Each side of a drone's landing gear has one leg and one skid. This fitting joins them; 600 are needed a year.

Datum: where the two axes cross at right angles; z up the leg, y along the skid, x outboard.

- Leg: carbon tube, 28 mm outside, lower end at z = 15. It must come out for repair.
- Skid: carbon tube, 17 mm outside, running through at z = 0; permanent joint.
- Foam sleeves, 30 mm outside, cover the skid's ends, from y = ±100 outward.
- A folded arm comes to rest against the fitting's outboard side, on a rubber pad 10 mm across and 3 mm thick. The pad's outer face must lie at x = 28, z = 38.5.
- In use the leg leans 20° from upright. A hard level landing pushes the skid up with 1.32 kN.
- Grass, grit and rain.

Two bores at right angles, one clamped and one glued, suit a milled block of 6061, anodised against rain.

The leg enters a 33 mm barrel, bored 28.05 mm from z = 15 to 44, so 29 mm of tube is held. A 1.6 mm slit and one M4 screw pinch it, and loosening the screw frees the leg. The skid's bore is 17.1 mm and 36 mm long: 0.05 mm a side for adhesive. Between the bores 6.4 mm of solid metal takes the leg's push.

The leg leans 20°, so 1.32 kN has a sideways part of 450 N, or 20 N m at the barrel's mouth. The long engagement carries this.

The clamp's ear points outboard and ends at x = 25, centred on z = 38.5. With the 3 mm pad glued on, its end becomes the folded arm's rest at x = 28. The underside is rounded round the skid, with 2.4 mm of wall.

The part in build123d (millimetres):

```python
"""Tee."""

import functools
import math
from build123d import *

LEAD_IN = 0.5
SLIT = 1.6
WIDE_CORNER = 6
CLEAR = {2.5: 2.9, 3: 3.4, 4: 4.5, 5: 5.5}
SAW_D = 50
SINK_D = 8
BARREL_D, BARREL_BORE = 33, 28.05
EAR_OUT, EAR_HALF, EAR_H, EAR_SCREW, EAR_SEAT = 25, 7, 11, 20.5, 5
TEE_TOP, TEE_FLOOR, TEE_R, TEE_HALF, TEE_SHOULDER, TEE_BORE = 44, 15, 11, 18, 11, 17.1
LEG_SAW_OUT, LEG_SAW_IN = 36, 12


def outline(points, radius=0):
    """A face through corners (x, y) or (x, y, radius)."""
    corners, edges = [], []
    for before, here, after in zip(points[-1:] + points[:-1], points, points[1:] + points[:1]):
        p, r = Vector(here[:2]), here[2] if len(here) > 2 else radius
        a, b = (Vector(before[:2]) - p).normalized(), (Vector(after[:2]) - p).normalized()
        half = math.acos(max(-1, min(1, a.dot(b)))) / 2
        run = r / math.tan(half)
        corners.append((p + a * run, p + (a + b).normalized() * (r / math.sin(half) - r) if r else None, p + b * run))
    for (start, mid, end), following in zip(corners, corners[1:] + corners[:1]):
        if mid is not None:
            edges.append(Edge.make_three_point_arc(start, mid, end))
        if (following[0] - end).length > 1e-6:
            edges.append(Edge.make_line(end, following[0]))
    face = Face(Wire(edges))
    return face if face.normal_at().Z > 0 else -face


def drilled(at, along, d, depth):
    """The room of a plain hole."""
    return Solid.make_cylinder(d / 2, depth, Plane(at, z_dir=along))


def lead_in(at, along, d):
    """The room of the chamfer at a bore's mouth."""
    return Solid.make_cone(d / 2 + LEAD_IN, d / 2 - LEAD_IN, 2 * LEAD_IN, Plane(at, z_dir=along))


TOP = (Align.CENTER, Align.CENTER, Align.MAX)
UP, DOWN = (0, 0, 1), (0, 0, -1)


@functools.cache
def barrel_plan(side):
    """A barrel for the leg, with a pinch ear toward side x."""
    with BuildSketch() as plan:
        Circle(BARREL_D / 2)
        with Locations((side * EAR_OUT / 2, 0)):
            Rectangle(EAR_OUT, 2 * EAR_HALF)
        fillet([v for v in plan.vertices() if abs(abs(v.Y) - EAR_HALF) < 1e-6 and abs(v.X) < BARREL_D / 2], WIDE_CORNER)
    return plan.sketch


def pinch(side, mouth, inward):
    """What the pinch clamp takes out of a barrel whose mouth is at that height: slit, screw hole and the seat of the head."""
    x, z = side * EAR_SCREW, mouth + inward * EAR_H / 2
    with BuildPart() as cut:
        with BuildSketch(Plane.XZ):
            with Locations((side * LEG_SAW_OUT, mouth + inward * (LEG_SAW_IN - SAW_D / 2))):
                SlotCenterToCenter(SAW_D, SAW_D, rotation=90)
        extrude(amount=SLIT / 2, both=True)
        for along, start, d in (((0, -1, 0), 0, 4), ((0, 1, 0), 0, CLEAR[4]), ((0, 1, 0), EAR_SEAT, SINK_D)):
            add(drilled((x, start, z), along, d, BARREL_D / 2))
    return cut.part


def tee_profile():
    out, ear = BARREL_D / 2 + 0.2, TEE_TOP - EAR_H
    return [(-out, TEE_FLOOR, 10), (-TEE_R, 2, WIDE_CORNER), (-TEE_R, -TEE_R, TEE_R), (TEE_R, -TEE_R, TEE_R), (TEE_R, 2, WIDE_CORNER), (out, TEE_FLOOR, 10), (out, ear - 3, WIDE_CORNER), (EAR_OUT + 0.2, ear), (EAR_OUT + 0.2, TEE_TOP), (-out, TEE_TOP)]


with BuildPart() as part:
    with BuildSketch(Plane.XY.offset(TEE_SHOULDER)):
        add(barrel_plan(1))
    extrude(amount=TEE_TOP - TEE_SHOULDER)
    with Locations((0, 0, TEE_SHOULDER)):
        Box(2 * EAR_OUT, 2 * TEE_HALF, BARREL_D, align=TOP)
    with BuildSketch(Plane.XZ):
        add(outline(tee_profile()))
    extrude(amount=TEE_HALF, both=True, mode=Mode.INTERSECT)
    add(drilled((0, 0, TEE_FLOOR), UP, BARREL_BORE, TEE_TOP), mode=Mode.SUBTRACT)
    add(drilled((0, -TEE_HALF, 0), (0, 1, 0), TEE_BORE, 2 * TEE_HALF), mode=Mode.SUBTRACT)
    add([lead_in((0, 0, TEE_TOP), DOWN, BARREL_BORE), *(lead_in((0, side * TEE_HALF, 0), (0, -side, 0), TEE_BORE) for side in (-1, 1))], mode=Mode.SUBTRACT)
    add(pinch(1, TEE_TOP, -1), mode=Mode.SUBTRACT)

result = part.part
```
